Below each side rotor of a spraying drone hangs a spinning atomiser, and this rod carries it. With the rod's upper end as datum, a hinge piece enters it there with a spigot 12.9 mm in diameter and 18 mm long. The atomiser's can takes the lower end in a socket of 16.1 mm bore and 12 mm depth, whose floor is 200 mm below the datum. A hard landing pushes sideways with about 5.5 N, 218 mm below the datum. The motor's 3 mm lead comes from the inboard side and must run down inside to the can, through a grommet that needs a 5 mm hole. An 8 mm hose is tied along the outside. Spray and rinsing water wet everything. We need 600 rods a year.

The two joints call for a tube of 16 mm with a 13 mm bore, 200 mm long. Phenolic laminate tube comes in that form. It is light, doesn't corrode in spray and bonds well to both neighbours, so the rod is simply sawn to length and drilled once.

It is strong enough. At the upper end the landing load gives 5.5 × 218 / 227 = 5.3 MPa, and at the lead's hole about 6 MPa before the local rise at its edge. The laminate bears about 100.

The 5 mm hole goes through the inboard wall only, 36 mm below the upper end. Its edge is 15.5 mm clear of the spigot's end, so the lead can turn down inside the tube without being pinched, and the opposite wall stays whole.

CAD program (CadQuery, mm):

```python
"""Spray rod. Drawn from its lower end up, so the brief's datum is at z = ROD_L; -X is inboard."""

import cadquery as cq

LEAD_HOLE_D = 5
ROD_D, ROD_WALL, ROD_TOP, CAN_DROP, CAN_SOCKET = 16, 1.5, -18, 206, 12
ROD_LEAD_AT = 36

ROD_L = CAN_DROP + CAN_SOCKET + ROD_TOP

lead_hole = (
    cq.Workplane("YZ")
    .center(0, ROD_L - ROD_LEAD_AT)
    .circle(LEAD_HOLE_D / 2)
    .extrude(-ROD_D)
)

result = (
    cq.Workplane("XY")
    .circle(ROD_D / 2)
    .circle(ROD_D / 2 - ROD_WALL)
    .extrude(ROD_L)
    .cut(lead_hole)
)
```
